If control of a robot's turning axis fails, a lug under the turret must run into a fixed stop, which may be ruined by a hard overrun but must spare the castings and come out upward with hand tools. Heights are from the base's underside: the stop stands 185 mm from the axis in a 40 mm bore that runs from 15 to 75 mm, with an M8 set screw at 50 mm, and at its top it carries a rubber sleeve of 21.5 mm bore, 30 mm outside and 22 mm long. The lug's lower edge is at about 189 mm, the groove above the stop has its roof at 208 mm, the drive can push with 2,300 N m, and 60 are needed a year.

The drive's peak gives 2,300/0.185 = 12.4 kN at the sleeve, about 121 mm above the bore's mouth. On a 39.9 mm shank that is 1,500 N m over 6,240 mm³, or 240 MPa. S355 stays below yield there, so the drive alone can't bend it.

I leave the steel soft on purpose. In an overrun the pin folds just above its bore at about 30 kN, soaks up the swing and is plainly seen to be bent; a hardened pin could snap.

It is turned from bar, 191 mm long. The shank has 0.1 mm of play in the bore, so it lifts out once the set screw is slack. At 184 mm it steps down to a 22 mm neck, which stretches the sleeve by 0.5 mm and holds it. The top ends at 206 mm, 2 mm under the groove's roof. Chamfers at both ends lead in the pin and the sleeve.

CAD program (FreeCAD, mm):

```python
"""Stop pin."""

import FreeCAD as App
import Part
from FreeCAD import Vector

STOP_PIN_D = 40
STOP_PIN_TOP = 206
STOP_SLEEVE = (21.5, 30, 22)
STOP_PIN_FOOT, STOP_NECK, STOP_NECK_D, STOP_SHANK = 15, STOP_PIN_TOP - STOP_SLEEVE[2], STOP_SLEEVE[0] + 0.5, STOP_PIN_D - 0.1
STOP_PIN = [(0, STOP_PIN_FOOT), (STOP_SHANK - 3, STOP_PIN_FOOT), (STOP_SHANK, STOP_PIN_FOOT + 1.5), (STOP_SHANK, STOP_NECK - 3), (STOP_SHANK - 6, STOP_NECK), (STOP_NECK_D + 2, STOP_NECK),
            (STOP_NECK_D, STOP_NECK + 1), (STOP_NECK_D, STOP_PIN_TOP - 1), (STOP_NECK_D - 2, STOP_PIN_TOP), (0, STOP_PIN_TOP)]


def turned(section):
    """A section of corners (diameter, z), turned about Z."""
    corners = [Vector(d / 2, 0, z) for d, z in section]
    face = Part.Face(Part.makePolygon(corners + corners[:1]))
    return face.revolve(Vector(0, 0, 0), Vector(0, 0, 1), 360)


result = turned(STOP_PIN)
Part.show(result)
```
